A servo's output spindle needs its lower bearing. The spindle's journal is 1.27 mm across, ground and hardened, and steps up to 1.72 mm at a shoulder that pushes down on your bearing when the output is knocked inward.

Datum: the top of the gear deck, z = 0, where that shoulder lands. The deck is glass-filled nylon, 2.0 mm thick here, and can be bored to suit, but it bears no more than 1% of stretch. On top of it a gear's support begins 3.4 mm across, so stay inside that. Below z −2 a sensor's shaft turns.

Radial load is about 50 N when the servo stalls and a third of that steadily, at 106 rpm at most. Grease is applied once, at assembly. Make 5,000 a year.

Speed is trivial here: 1.27 mm at 106 rpm is 7 mm/s. Pressure decides. Over the full 1.6 mm length, stall gives 50 / (1.27 × 1.6) = 25 MPa, which greased phosphor bronze takes against a hardened journal.

The bore is 1.3 mm, 0.03 over the journal. The body is 2.52 mm for a 2.5 mm hole, so the nylon is stretched 0.8%, under its limit. A flange of 3.2 by 0.4 mm, sunk flush in the deck, passes the shoulder's push into the plastic, so the press fit need not hold it. The lower end stops 0.4 mm short of the deck's underside, clear of the sensor, and is tapered to start straight in its hole.

It is turned from bar, and its bore drilled and reamed, in one chucking, so bore, thrust face and outside run true to each other.

CAD program (build123d, mm):

```python
"""Output bush."""

from build123d import *

BUSH_TIGHT = 0.02
LEAD_IN = 0.1
BUSH_BORE = 1.3
BUSH_D, BUSH_L, FLANGE_D, FLANGE_T = 2.5, 1.6, 3.2, 0.4


def turned(points):
    """A body of revolution about z from its half section [(r, z), ...]."""
    with BuildPart(mode=Mode.PRIVATE) as body:
        with BuildSketch(Plane.XZ):
            with BuildLine():
                Polyline(*points, close=True)
            make_face()
        revolve(axis=Axis.Z)
    return body.part


def bush_profile():
    """(r, z) from the bush's lower end to its thrust face, z = 0."""
    r = (BUSH_D + BUSH_TIGHT) / 2
    return [(r - LEAD_IN, -BUSH_L), (r, 2 * LEAD_IN - BUSH_L), (r, -FLANGE_T), (FLANGE_D / 2, -FLANGE_T), (FLANGE_D / 2, 0)]


with BuildPart() as bush:
    add(turned([(0, -BUSH_L), *bush_profile(), (0, 0)]))
    Hole(BUSH_BORE / 2)

result = bush.part
```
